Right-hand skin of a bench instrument, 200 a year; some tooling money is available.

Datum: x from the centre plane, y from the front, z from the bench.

- It fills the side below and behind the hood's edge, which runs through (y, z) 14, 70; 29, 210; 40, 256; 92, 268; 230, 287; 398, 298. The rear ends at y 398, and the lower edge at z 4, level with the hood's.
- The hood's side is at x 120 at y 40, and 134 at y 240; follow it within 5 mm.
- Steel frame: outer face at x 102. Two M6 bag pegs with 26 mm flanges screw into it at (101, 246), flange at x 126.3, and (286, 265), flange at x 132.5. They also hold the panel; each carries 1 kg.
- Base: underside at z 10, edge at x 117, M4 screws from below at x 109, y 130 and 315.
- A handle runs from y 148 to 310. Its underside is at z 287 at y 229 and rises 6 degrees to the rear: finger room below it at least 15 mm high at the panel's face.
- Flame-retardant, painted, wiped with alcohol.

The skin curves both ways and needs bosses, lugs and a finger recess in one piece. Injection moulding gives all of these, and soft tools suit 200 a year. ABS V0 meets the flame demand and takes paint. The wall is 3 mm.

The upper edge follows the hood with a 0.5 mm gap. Under the handle a scoop of 26 mm radius cuts the face back to about x 121, which leaves some 18 mm of height for fingers at the face, at the handle's middle. The scoop gets shallower towards both ends: the 15 mm asked for is there from about y 193 to 282, some 90 mm or the breadth of four fingers, and at the handle's front end there is no room left.

Bag loads shouldn't bend the skin. Behind each peg a 12 mm boss reaches the steel frame at x 102, so the peg clamps solid plastic against steel. The face carries a raised seat for the 26 mm flange.

Two lugs, 3 mm thick, slip under the base. Their slots are open towards the centre, so the panel slides on sideways over loosened screws.

Bosses, their holes and the lugs all taper along x, the way the mould opens.

The part in build123d (millimetres):

```python
"""Right side panel."""

import functools
import math
from itertools import accumulate
from build123d import *

UP = (Align.CENTER, Align.CENTER, Align.MIN)
CLEAR = {3: 3.4, 4: 4.5, 5: 5.5, 6: 6.6}  # clearance holes
TOE_Z = 4
REAR_Y = 398
SEAM = [(8, -10), (14, 70), (22, 152), (29, 210), (34.5, 246), (40, 256.5), (52, 262), (92, 268), (150, 277.5), (230, 287), (317, 295), (360, 298), (420, 298.5)]
PANEL_T, PANEL_GAP = 3, 0.5  # wall
PANEL_Y = (-5, 20, 40, 80, 160, 260, 410)
PANEL_ROWS = {-5: (118.5, 124.5, 128.3, 131, 133, 134.5, 134.5), 150: (118, 121.3, 123.8, 127, 131, 133, 132.5), 310: (117.5, 119, 120.3, 122.4, 127, 130.5, 130)}  # z: half widths
SCOOP_AT, SCOOP_R, SCOOP_L, SCOOP_TILT = (147, 229, 289), 26, 118, 6
PEGS = [(101, 246, 126.3), (286, 265, 132.5)]  # y, z, x of the seat
PEG_FLANGE = 26
LUG_Y, LUG_X, LUG_T = {130: 131, 315: 133.3}, 109, 3  # y: x of the root
BASE_Z = 10
UPRIGHT_X = 102  # outer face


def curve(points, steps=None):
    """A fair curve through the points, paced by the distances between the steps."""
    steps = steps or points
    return Edge.make_spline([Vector(*p) for p in points], parameters=[0, *accumulate(math.dist(a, b) for a, b in zip(steps, steps[1:]))])


def drafted(at, way, d, length, degrees=1, mode=Mode.ADD):
    """A boss or cored hole of diameter d at the point, which grows along the direction."""
    with Locations(Plane(at, z_dir=way)):
        Cone(d / 2, d / 2 + length * math.tan(math.radians(degrees)), length, align=UP, mode=mode)


def side_opening(gap=0.0):
    """All that lies behind and below the seam between the hood and the side panels."""
    ways = [curve(SEAM).tangent_at(Vector(*p)) for p in SEAM]
    line = [(y + gap * way.Y, z - gap * way.X) for (y, z), way in zip(SEAM, ways)]
    with BuildPart() as opening:
        with BuildSketch(Plane.YZ):
            with BuildLine():
                add(curve(line, SEAM))
                Polyline(line[-1], (line[-1][0], line[0][1]), line[0])
            make_face()
        extrude(amount=200, both=True)
    return opening.part


def panel_body(inset):
    """All that lies inboard of the right side panel's face, less the finger scoop under the handle."""
    with BuildPart() as body:
        for z, widths in PANEL_ROWS.items():
            line = [(x - inset, y) for x, y in zip(widths, PANEL_Y)]
            with BuildSketch(Plane.XY.offset(z)):
                with BuildLine():
                    add(curve(line, [(y,) for y in PANEL_Y]))
                    Polyline(line[-1], (80, PANEL_Y[-1]), (80, PANEL_Y[0]), line[0])
                make_face()
        loft()
        scoop = Plane(Location(SCOOP_AT, (SCOOP_TILT, 0, 0)))
        with BuildSketch(scoop):
            Ellipse(SCOOP_R + inset, SCOOP_L + 2 * inset)
            split(bisect_by=Plane.YZ)
        revolve(axis=Axis(scoop.origin, scoop.y_dir), mode=Mode.SUBTRACT)
    return body.part


def panel_lug(y):
    """A fork that a screw clamps under the base."""
    with BuildPart() as lug:
        for x in (LUG_X - 5, LUG_Y[y]):
            grow = (x - LUG_X) * math.tan(math.radians(0.55))
            with BuildSketch(Plane.YZ.offset(x)):
                with Locations((y, BASE_Z - 0.06 - LUG_T / 2)):
                    Rectangle(14 + 2 * grow, LUG_T + 2 * grow)
        loft(ruled=True)
        with BuildSketch(Plane.XY):
            Polygon((LUG_X - 6, y - 2.6), (LUG_X + 3, y - 2.3), (LUG_X + 3, y + 2.3), (LUG_X - 6, y + 2.6), align=None)
        extrude(amount=12, mode=Mode.SUBTRACT)
    return lug.part


@functools.cache
def make_right_panel():
    with BuildPart() as panel:
        add(panel_body(0))
        add(panel_body(PANEL_T), mode=Mode.SUBTRACT)
        add(side_opening(PANEL_GAP), mode=Mode.INTERSECT)
        split(bisect_by=Plane.XY.offset(TOE_Z))
        split(bisect_by=Plane.XZ.offset(-REAR_Y))
        for y, z, x in PEGS:
            drafted((x, y, z), (-1, 0, 0), PEG_FLANGE, 3, 5)  # seat of the peg
            drafted((UPRIGHT_X, y, z), (1, 0, 0), 12, x - UPRIGHT_X - 1, 0.6)  # boss
            drafted((UPRIGHT_X, y, z), (1, 0, 0), CLEAR[6], 40, 0.6, Mode.SUBTRACT)
        add([panel_lug(y) for y in LUG_Y])
    return panel.part


result = make_right_panel()
```
